The electronics of a greenhouse robot's head need a splash-tight box that lets Wi-Fi through. From the tool axis, with y up and z forward, it closes against a plate whose front face is z = 10, which is 74 mm wide and ends at y = -70; a gripper leaves it the room below y = -18 and behind z = 59. It is held by 2.9 mm tapping screws through the plate at (±32, -65) and (±32, -24), with 13 mm below heads that bear at z = 6.6, and squeezes a 1.5 mm foam gasket to 1 mm; inside, a 52 x 42 mm board centred on (-1, -44.5) rests at z = 45 on three 2.2 mm screws at (-23, -27.5), (-23, -61.5) and (21, -27.5), three 3.5 mm leads enter from the right, and a dark pane of about 42 x 33 mm, 1.5 mm thick, closes an opening underneath. 300 are needed a year.

Metal would shut in the radio, and 300 a year don't pay for a mould with side openings. I print the box in PETG, front wall down, with supports.

It measures 74 x 51 x 41 mm with 2.4 mm walls, which leaves about 2 mm above the board and, since the pane lies inside the bottom wall, 0.6 mm between board and pane. Four lugs run out into the side walls and take the screws in 2.5 mm holes. Each has a pad 1 mm high that meets the plate, so the gasket is always squeezed to the same height and the screws don't crush it.

Three posts, 6.4 mm thick, grow from the front wall to carry the board. The right wall has three 6 mm holes for grommets, 10 mm apart. The opening underneath is 39 x 30 mm, so the pane overlaps it by 1.4 mm all round for its bond.

CAD program (CadQuery, mm):

```python
"""Head block. The box round the head's board, with a window underneath for the aerial. Its lugs bear on the plate, and leave the gasket its room."""

import math
import cadquery as cq

GROMMET_HOLE = 6
GASKET_SEATED = 1
PLATE_W = 74
PLATE_BOTTOM = -70
PLATE_T = 10
BLOCK_TOP, BLOCK_FRONT, BLOCK_WALL = -19, 52, 2.4
BLOCK_WINDOW = (-27, 12, 18, 48)  # x from, x to, z from, z to
BLOCK_SCREWS = [(x, y) for x in (-32, 32) for y in (-65, -24)]
HEAD_BOARD_AT = (-1, -44.5, 45)
HEAD_BOARD_SCREWS = [(-22, -17), (-22, 17), (22, -17)]
GROMMETS, GROMMET_Z = (-37, -47, -57), 40


def block(xs, ys, zs):
    """A box from its limits."""
    size = [b - a for a, b in (xs, ys, zs)]
    return cq.Workplane("XY").box(*size, centered=False).translate((xs[0], ys[0], zs[0]))


def head_board_posts():
    return cq.Workplane("XY", origin=HEAD_BOARD_AT).pushPoints([(x, -y) for x, y in HEAD_BOARD_SCREWS])


half, wall = PLATE_W / 2, BLOCK_WALL
box = (
    block((-half, half), (PLATE_BOTTOM, BLOCK_TOP), (PLATE_T + GASKET_SEATED, BLOCK_FRONT))
    .edges("|Z or >Z")
    .chamfer(1)
    .cut(block((wall - half, half - wall), (PLATE_BOTTOM + wall, BLOCK_TOP - wall), (PLATE_T, BLOCK_FRONT - wall)))
)

for x, y in BLOCK_SCREWS:  # lugs that run out into the side walls
    side = math.copysign(1, x)
    foot, inner, outer = PLATE_T + GASKET_SEATED, x - 3.2 * side, side * (half - 1)
    lug = [(inner, foot), (outer, foot), (outer, foot + 20), (inner, foot + 11)]
    box = box.union(cq.Workplane("XZ", origin=(0, y, 0)).polyline(lug).close().extrude(4, both=True))

screws = cq.Workplane("XY", origin=(0, 0, PLATE_T)).pushPoints(BLOCK_SCREWS)
box = box.union(screws.circle(2.5).extrude(GASKET_SEATED))
box = box.union(head_board_posts().circle(3.2).extrude(BLOCK_FRONT - HEAD_BOARD_AT[2] - 1))
box = box.cut(block(BLOCK_WINDOW[:2], (PLATE_BOTTOM, PLATE_BOTTOM + wall), BLOCK_WINDOW[2:]))

screw_holes = (
    cq.Workplane("XY", origin=(0, 0, PLATE_T))
    .pushPoints(BLOCK_SCREWS)
    .circle(2.5 / 2)
    .extrude(10.6)
)
post_holes = head_board_posts().circle(1.9 / 2).extrude(5.6)
grommet_holes = (
    cq.Workplane("YZ", origin=(half, 0, 0))
    .pushPoints([(y, GROMMET_Z) for y in GROMMETS])
    .circle(GROMMET_HOLE / 2)
    .extrude(-wall)
)

result = box.cut(screw_holes).cut(post_holes).cut(grommet_holes)
```
